200,000 a year are needed, four for each small indoor quadcopter. The part covers the upper end of a motor that hangs shaft-down in a frame, and keeps it from rising out.

Datum: the motor's axis, and the frame's flange face as z = 0; mm.

- The motor is 8.5 across and its top is at z 6.
- Propeller lift pushes it up with 0.3 N; a hard landing on the spinner pushes more.
- It gives off up to 3.5 W.
- Two leads, each 0.7 thick, leave the motor's top, bend with a 2.2 radius and run down its side facing the craft's centre. They pass the flange through a slot 3.2 wide that ends 7.25 from the axis.
- The flange is 0.9 thick, with 1.35 holes 6.3 from the axis on both sides, square to the slot. Beyond 7.9 on one of those sides, and 8.7 on the other, a rim rises 0.4. Its foot is rounded with a 0.4 radius, which starts 0.4 nearer the axis.
- Owners remove the part to change a worn motor.

The motor must be held down, cooled and kept replaceable, and the leads need a covered way. A moulded PA6 dome with a 0.67 mm wall does this in one piece.

Four ribs inside end at z 6.15, 0.15 mm above the motor. They don't press on it in normal use but stop it if lift or a landing moves it. The dome rises to z 11.3, which leaves height for the leads to bend.

A hollow ridge on the slot's side takes both leads down beside the can. Under it a key, 3 mm wide, drops into the 3.2 mm slot and turns the cap so that its ears meet their holes.

The ears are 2.7 mm high with 0.95 mm pilots for 1.2 mm screws from below. They end 7.7 mm from the axis, 0.2 mm inside the nearer rim's face. But that rim's rounded foot starts at 7.5 mm, so a square lower edge would overlap it by 0.05 mm and keep the ear from lying flat. The lower edge at both ears' ends therefore has a 0.3 mm chamfer: the ears bear on the flange out to 7.4 mm, 0.1 mm short of the rounded foot.

Three windows, 2.6 mm wide at the foot, let heat out. They run up through the dome's shoulder, so the mould forms them without slides.

CAD program (CadQuery, mm):

```python
"""Motor cap. The flange face lies at z = 25.7 here, and the slot's side is -x."""

import math
import cadquery as cq

DRAFT = 1
LEAD_IN = 0.3
INSIDE_R = 0.4
CAP_PILOT = 0.95
MOTOR_D, MOTOR_L = 8.5, 20
MOTOR_Z = 11.7
PLATE_Z, PLATE_TOP = 24.8, 25.7
KEY_SLOT_W, WIRE_WAY = 3.2, 7.25  # the way through the flange passes a motor's plug
EAR_Y = 6.3
CAP_D, CAP_TOP, DOME_R = 10.2, 37, 4.3
CAP_BORE, CAP_WALL, CAP_PLAY = MOTOR_D + 0.36, 0.67, 0.15
RIDGE_OUT, RIDGE_W, RIDGE_TOP = 7.2, 3.7, 34.2
EAR_D, EAR_H, EAR_CHAMFER = 2.8, 2.7, 0.3
CAP_KEY_T, CAP_KEY_PLAY = 0.62, 0.1
VENT_W, VENT_Z, VENT_IN = 2.6, 29, 3.55


def tan(degrees):
    return math.tan(math.radians(degrees))


def oblong(x0, x1, y0, y1, inset=0):
    x0, x1, y0, y1 = x0 + inset, x1 - inset, y0 + inset, y1 - inset
    return [(x0, y0), (x1, y0), (x1, y1), (x0, y1)]


def drafted(sides, start, end, draft=DRAFT):
    """An oblong extruded from start to end along z; it narrows by the draft, or widens if that is negative."""
    return (
        cq.Workplane("XY", origin=(0, 0, start))
        .polyline(oblong(*sides)).close()
        .workplane(offset=end - start)
        .polyline(oblong(*sides, inset=abs(end - start) * tan(draft))).close()
        .loft(ruled=True)
    )


def pocket(sides, mouth, floor):
    """The room of a drafted pocket, with rounded corners and a rounded floor."""
    return (
        drafted(sides, floor, mouth, -DRAFT)
        .edges().filter(lambda e: abs(e.Center().z - mouth) > INSIDE_R)
        .fillet(INSIDE_R)
    )


def turned(profile):
    return cq.Workplane("XZ").polyline(profile).close().revolve(360, (0, 0, 0), (0, 1, 0))


def pilot_hole(d, start, end):
    """A cored hole with a lead-in at its mouth."""
    return turned([(0, start), (d / 2 + LEAD_IN / 2, start), (d / 2, start + LEAD_IN), (d / 2, end), (0, end)])


def across(profile, half, plane="YZ"):
    """A side view extruded to both sides."""
    return cq.Workplane(plane).polyline(profile).close().extrude(half, both=True)


def dome(d, top, radius):
    return (
        cq.Workplane("XY", origin=(0, 0, PLATE_TOP))
        .circle(d / 2).extrude(top - PLATE_TOP, taper=DRAFT)
        .faces(">Z").edges().fillet(radius)
    )


def turn(part, angle):
    return part.rotate((0, 0, 0), (0, 0, 1), angle)


def cap_room():
    """The can's upper end, and the channel that the leads run down."""
    lead_in = turned([(0, PLATE_TOP), (CAP_BORE / 2 + 0.15, PLATE_TOP), (CAP_BORE / 2 - 0.1, PLATE_TOP + 2 * LEAD_IN), (0, PLATE_TOP + 2 * LEAD_IN)])
    half = RIDGE_W / 2 - CAP_WALL - 0.14
    channel = pocket((CAP_WALL - RIDGE_OUT + 0.14, 0, -half, half), PLATE_TOP, RIDGE_TOP - CAP_WALL + 0.05)
    return dome(CAP_BORE, CAP_TOP - CAP_WALL, DOME_R - CAP_WALL).union(lead_in).union(channel)


def make_motor_cap():
    ridge = (
        drafted((-RIDGE_OUT, 0, -RIDGE_W / 2, RIDGE_W / 2), PLATE_TOP, RIDGE_TOP)
        .edges().filter(lambda e: e.Center().z > PLATE_TOP + 1 and e.Center().x < -1)
        .fillet(0.9)
    )
    ears = (
        cq.Workplane("XY", origin=(0, 0, PLATE_TOP))
        .slot2D(2 * EAR_Y + EAR_D, EAR_D, 90)
        .extrude(EAR_H, taper=DRAFT)
    )
    cap = dome(CAP_D, CAP_TOP, DOME_R).union(ridge).union(ears)

    # a chamfer under each ear's end clears the rounded foot of the flange's rim
    end = EAR_Y + EAR_D / 2
    chamfer = across([(end - EAR_CHAMFER - 0.1, PLATE_TOP - 0.1), (end + 0.1, PLATE_TOP - 0.1), (end + 0.1, PLATE_TOP + EAR_CHAMFER + 0.1)], EAR_D / 2)
    for angle in (0, 180):
        cap = cap.cut(turn(chamfer, angle))
    cap = cap.cut(cap_room())

    # a key under the ridge fills the outer end of the flange's slot and turns the ears to their screws
    out, half = CAP_KEY_PLAY - WIRE_WAY, KEY_SLOT_W / 2 - CAP_KEY_PLAY
    key = (
        cq.Workplane("XY")
        .box(CAP_KEY_T, 2 * half, PLATE_TOP - PLATE_Z, centered=(False, True, False))
        .edges("|X and <Z").chamfer(LEAD_IN)
        .translate((out, 0, PLATE_Z))
    )
    cap = cap.union(key)

    # four ribs keep the motor from riding up out of its grip
    rib = across([(3.3, MOTOR_Z + MOTOR_L + CAP_PLAY), (4.5, MOTOR_Z + MOTOR_L + CAP_PLAY), (4.5, 33.6), (3.35, 35.4)], 0.4, "XZ")
    for angle in (45, 135, 225, 315):
        cap = cap.union(turn(rib, angle))

    vent = drafted((VENT_IN + 0.3, CAP_D, -VENT_W / 2, VENT_W / 2), VENT_Z, CAP_TOP, -2.5)
    for angle in (-90, 0, 90):
        cap = cap.cut(turn(vent, angle))

    pilot = pilot_hole(CAP_PILOT, PLATE_TOP, PLATE_TOP + EAR_H)
    for y in (EAR_Y, -EAR_Y):
        cap = cap.cut(pilot.translate((0, y, 0)))
    return cap


result = make_motor_cap()
```
